Please design the shaft of a small brushless motor that drives a gearhead and carries a brake and an encoder. Distances run from the gearhead's rear face, positive toward the encoder:

- gearhead input: bore 6 mm with a flat 2.5 mm from its centre, from −12.5 to −3
- ball bearings, bore 8 mm: at 1.5 to 6.5 and 35 to 40
- magnet ring, bore 10 mm, bonded: 10 to 25
- brake disc, bore 7 mm with a flat 3 mm from its centre: 46.5 to 54.5
- encoder wheel, bore 5.08 mm, bonded: 65.5 to 70; the encoder's cover begins at 71

The motor gives 0.21 N m at about 4,000 rpm, and the brake holds 0.4 N m. The encoder reads a magnetic field. Ten a year.

Everything on this shaft has to slide on from one end or the other, so the diameters fall away on both sides of a single 12 mm collar at 8 to 10 mm. The magnet ring stops against it. Beside it a 10 mm shoulder locates the front bearing and touches only its inner ring.

Toward the encoder the steps are 9.92, 8, 7 and 5 mm. The first leaves 0.04 mm all round for the magnet ring's bond. Two milled flats drive the gearhead and the brake disc.

Strength is no issue: 0.4 N m in the 6 mm end makes about 10 MPa. I choose stainless 303 because it cuts cleanly, needs no plating on the bearing seats, and is practically non-magnetic, so it does not lead the brake's field to the encoder. At 82 mm long with a 5 mm tail it bends under the tool, so it is turned with light cuts.

The part in build123d (millimetres):

```python
"""Rotor shaft."""

from functools import cache
from build123d import *

EASE = 0.4  # usual chamfer on turned edges; this shaft has 0.3 at most
BOND = 0.04
RING_FIT = 0.003
FRONT_RACE = 1.5
STATOR_AT = 9
REAR_RACE = 35
BRAKE_AT = 45
MOTOR_END = 75


def sense(corners):
    return 1 if sum(a.cross(b).Z for a, b in zip(corners, corners[1:] + corners[:1])) > 0 else -1


def eased(points, by=EASE):
    """A turned section (r, z) with every square outside corner chamfered."""
    corners = [Vector(*p) for p in points]
    way, out = sense(corners), []
    for a, b, c in zip(corners[-1:] + corners[:-1], corners, corners[1:] + corners[:1]):
        come, go = (b - a).normalized(), (c - b).normalized()
        cut = min(by, 0.4 * (b - a).length, 0.4 * (c - b).length)
        out += [b - come * cut, b + go * cut] if b.X > 0 and come.cross(go).Z * way > 0.99 else [b]
    return [(round(p.X, 3), round(p.Y, 3)) for p in out]


def outline(points, radius=0):
    """A polygon as a face, with rounded corners if a radius is given."""
    corners = [Vector(*p) for p in points]
    face = Face(Wire.make_polygon(corners[::sense(corners)]))
    return face.fillet_2d(radius, face.vertices()) if radius else face


def panel(x0, x1, y0, y1, radius=0):
    return outline([(x0, y0), (x1, y0), (x1, y1), (x0, y1)], radius)


def spin(section, mode=Mode.ADD, at=Location()):
    """Revolves a section about z: its corners (r, z), or its face."""
    add(at * Solid.revolve(Plane.XZ * (section if isinstance(section, Face) else outline(section)), 360, Axis.Z), mode=mode)


def pad(face, z0, z1, mode=Mode.ADD, plane=Plane.XY):
    """Extrudes a face from z0 to z1 along the plane's normal."""
    extrude([plane.offset(z0) * f for part in (face if isinstance(face, list) else [face]) for f in part.faces()], amount=z1 - z0, dir=plane.z_dir, mode=mode)


def pocket(face, z0, z1, plane=Plane.XY):
    pad(face, z0, z1, Mode.SUBTRACT, plane)


def rotor_shaft_section():
    steps = [(3, -12), (4 + RING_FIT, 0), (5, FRONT_RACE + 5), (6, STATOR_AT - 1), (5 - BOND, STATOR_AT + 1), (4 + RING_FIT, REAR_RACE), (3.5, REAR_RACE + 6), (2.5, BRAKE_AT + 10), (0, MOTOR_END - 5)]
    return eased([(0, -12)] + [(r, z) for (r, z0), (_, z1) in zip(steps, steps[1:]) for z in (z0, z1)] + [steps[-1]], 0.3)


@cache
def make_rotor_shaft():
    with BuildPart() as p:
        spin(rotor_shaft_section())
        pocket(panel(2.5, 5, -4, 4), -12, -2)  # drives the gearhead
        pocket(panel(3, 5, -4, 4), BRAKE_AT + 1, BRAKE_AT + 10)  # drives the brake disc
    return p.part


result = make_rotor_shaft()
```
